- Closes the front light of a tube-cleaning crawler and spreads its light evenly.
- Datum: the crawler's centre line and the deck's top face.
- The window in the light's housing, which is printed in PA12, runs 70 mm to each side and from 1.2 to 13.3 mm high, with sharp corners, straight walls and no ledge.
- A hollow for a swinging arm, of radius 44 mm, passes over the window, whose top edge keeps 1.5 mm clear of it. There the edge follows a round-ended slot of radius 45.5 mm, with centres 56 mm high, at 2 and 52 mm to the left.
- Behind it, one row of twelve white LEDs stands on a board whose face is 7 mm behind the housing's front.
- The front must end flush; nothing may stand into the arm's path.
- Spray, grit and wiping; no other load.
- 10 a year.

Twelve separate LEDs would show as twelve dots, so the lens is opal acrylic, which softens them, though 4 mm of air is too little to even them out fully. They stand about 11.5 mm apart, and even light needs them no farther apart than the air in front of them is deep, which is about 3.3 mm with LEDs 0.7 mm high. So the board's designer is asked for 48 smaller LEDs in place of the twelve, 2.9 mm apart, each at a quarter of the current. With the twelve, the dots stay visible. The lens is a flat shape with one odd edge, and a laser cuts that from sheet without any tool.

The outline follows the window 0.3 mm inside it all round. That makes it 139.4 mm long and 11.5 mm high, dropping to 8.7 mm under the arm's hollow. The gap takes the adhesive, so no screws or clips stand in the arm's way. It also lets the lens drop in: a printed window of 140 mm strays by about 0.4 mm, and the gap gives 0.6 mm over the length, where one of 0.1 mm would give only 0.2 mm.

At 3 mm thick and set flush with the front, it leaves 4 mm of air in front of the board for the LEDs and for their light to spread. No ledge stops it there, so tape across its face and the housing's front holds it flush until the adhesive has set.

The part in FreeCAD (millimetres):

```python
"""Front lens, lying on its front face. x runs to the crawler's right from its centre line, y up from the deck's top face, and z to the rear; the crawler's (y, z) below are drawn as x and y."""

import FreeCAD as App
import Part
from FreeCAD import Vector

DECK_Z = 135
LENS_T = 3
BAR_WINDOW = (70, 1.2, 13.3)
ARM_SWING = 44  # radius of the hollow that the arm's heel rolls in, all along the slide
HEAD_TRAVEL = 50
ROLL_AT = (-213.5, -2, 191)


def slot(a, b, width):
    """A round-ended slot between two centres, from a on the left to b on the right."""
    along = Vector(width / 2, 0, 0)
    up = Vector(0, width / 2, 0)
    wire = Part.Wire([
        Part.LineSegment(a - up, b - up).toShape(),
        Part.Arc(b - up, b + along, b + up).toShape(),
        Part.LineSegment(b + up, a + up).toShape(),
        Part.Arc(a + up, a - along, a - up).toShape(),
    ])
    return Part.Face(wire)


def arm_swing(grow=0):
    """The room in (y, z) that the arm's heel takes as the head slides and rolls."""
    a, b = [Vector(ROLL_AT[1] - slid, ROLL_AT[2] - DECK_Z, 0) for slid in (HEAD_TRAVEL, 0)]
    return slot(a, b, 2 * (ARM_SWING + grow)).extrude(Vector(0, 0, LENS_T))


def front_window(play=0):
    """The front light's opening in (y, z), under the hollow that the arm swings through."""
    half = BAR_WINDOW[0] - play
    low, high = BAR_WINDOW[1] + play, BAR_WINDOW[2] - play
    window = Part.makeBox(2 * half, high - low, LENS_T, Vector(-half, low, 0))
    return window.cut(arm_swing(1.5 + play))


lens = front_window(0.3)  # room for the adhesive, and for the printed window to stray

result = lens
Part.show(result)
```
